Under the control box of a driverless truck there is a service opening, about 1.5 m above the ground. It needs a removable closure that a mechanic takes off from below.

Measure from the opening's middle. The opening is 148 by 540 mm with corners of radius 20, in a flat 3 mm sheet floor. Four M5 nuts sit in the floor at ±84 across and ±150 along. The flat floor round the opening is about 215 by 710.

A horn hangs above one long edge of the opening, its middle 140 along from the centre and 70 mm wide. Its sound has to get out, and the fanless electronics need air from below. Fingers must stay out.

It carries nothing but its own weight. Faces and hands come near it. The air is dry, and we build 150 trucks a year with one each.

Nothing loads this closure, so a flat plate without flanges will do: 2 mm DC01, laser-cut and powder-coated. It weighs about 1.7 kg, which one hand can hold while the other turns the screws.

It measures 188 by 580 and laps the opening by 20 all round. The screws sit in the middle of that lap, through 5.5 holes. The corners have a radius of 30.

Seven slots of 80 by 6 lie between the middle and the horn, from 23 to 113 along. Together they open about 3,300 mm² for air and sound, and a finger doesn't pass 6 mm. Round ends let the laser cut each slot in one sweep.

The outline and slots are chamfered by 0.3 on both faces, because the plate hangs at face height and is handled at each service.

The model, in build123d:

```python
"""Hatch. The opening's middle is at x = 426, y = 0; the horn is toward -y, and the face at z = 2 lies against the floor."""

import math
from functools import cache
from build123d import *

SIDES = (-1, 1)
CLEAR = {3: 3.4, 4: 4.5, 5: 5.5, 6: 6.6, 8: 9, 10: 11, 12: 13.5, 16: 17.5}  # clearance holes, ISO 273
EDGE_BREAK = 0.3  # on the cut edges of the outer plates, where a hand meets them
HATCH_X, HATCH_Y, HATCH_LAP, HATCH_T = (352, 500), 270, 20, 2  # service opening in the housing's floor
HATCH_SCREWS = [(x + s * HATCH_LAP / 2, y) for x, s in zip(HATCH_X, SIDES) for y in (-150, 150)]
WAY = {"x": Vector(1, 0, 0), "y": Vector(0, 1, 0), "z": Vector(0, 0, 1)}
SKETCH_ON = {"x": Plane.YZ, "y": Plane.XZ, "z": Plane.XY}
CUT = Mode.SUBTRACT


def outline(corners):
    """A sketch face through corners (u, v), or (u, v, radius) where it is rounded."""
    points, runs = [Vector(*c[:2]) for c in corners], []
    for k, (corner, here) in enumerate(zip(corners, points)):
        if len(corner) < 3 or not corner[2]:
            runs.append([here])
            continue
        back, on = (points[k - 1] - here).normalized(), (points[(k + 1) % len(points)] - here).normalized()
        half = math.acos(back.dot(on)) / 2
        reach = corner[2] / math.tan(half)
        runs.append([here + back * reach, here + (back + on).normalized() * corner[2] * (1 / math.sin(half) - 1), here + on * reach])
    edges = []
    for before, run in zip(runs[-1:] + runs, runs):
        if (run[0] - before[-1]).length > 1e-6:
            edges.append(Edge.make_line(before[-1], run[0]))
        if len(run) == 3:
            edges.append(Edge.make_three_point_arc(*run))
    return Face(Wire(edges))


def rect(u0, u1, v0, v1, r=0):
    return [(u0, v0, r), (u1, v0, r), (u1, v1, r), (u0, v1, r)]


def pad(axis, start, end, *sketches, mode=Mode.ADD):
    """Extrudes sketches from start to end along an axis. They are drawn in (y, z), (x, z) or (x, y)."""
    faces = [Pos(WAY[axis] * start) * (SKETCH_ON[axis] * (s if isinstance(s, Face) else outline(s))) for s in sketches]
    extrude(faces, amount=end - start, dir=WAY[axis], mode=mode)


def boss(axis, start, end, d, centres=((0, 0),), mode=Mode.ADD):
    pad(axis, start, end, *[Pos(*c) * Face(Wire.make_circle(d / 2)) for c in centres], mode=mode)


def holes(axis, start, end, d, centres=((0, 0),)):
    boss(axis, start, end, d, centres, CUT)


def break_edges(plate, t, size, all_round=False):
    """Chamfers the outline and the openings of a plate of thickness t on both faces; all_round: its corners and laser-cut holes too. Size 0 leaves the plate as cut."""
    beside = {}
    for face in plate.faces():
        for edge in face.edges():
            beside.setdefault(edge, []).append(face.normal_at(edge @ 0.5))
    cut = lambda edge: all_round and 2 * edge.radius >= t if edge.is_closed else all_round or abs(edge.length - t) > 1e-3
    rim = [edge for edge, ways in beside.items() if cut(edge) and abs(ways[0].dot(ways[-1])) < 0.5]
    if size:
        chamfer(rim, size)


@cache
def make_hatch(edge_break=EDGE_BREAK):
    with BuildPart() as hatch:
        pad("z", 0, HATCH_T, rect(HATCH_X[0] - HATCH_LAP, HATCH_X[1] + HATCH_LAP, -HATCH_Y - HATCH_LAP, HATCH_Y + HATCH_LAP, 30))
        pad("z", 0, HATCH_T, *[rect(390, 470, y - 3, y + 3, 3) for y in range(-110, -20, 14)], mode=CUT)  # air and the horn's sound
        holes("z", 0, HATCH_T, CLEAR[5], HATCH_SCREWS)
        break_edges(hatch, HATCH_T, edge_break)
    return hatch.part


result = make_hatch()
```
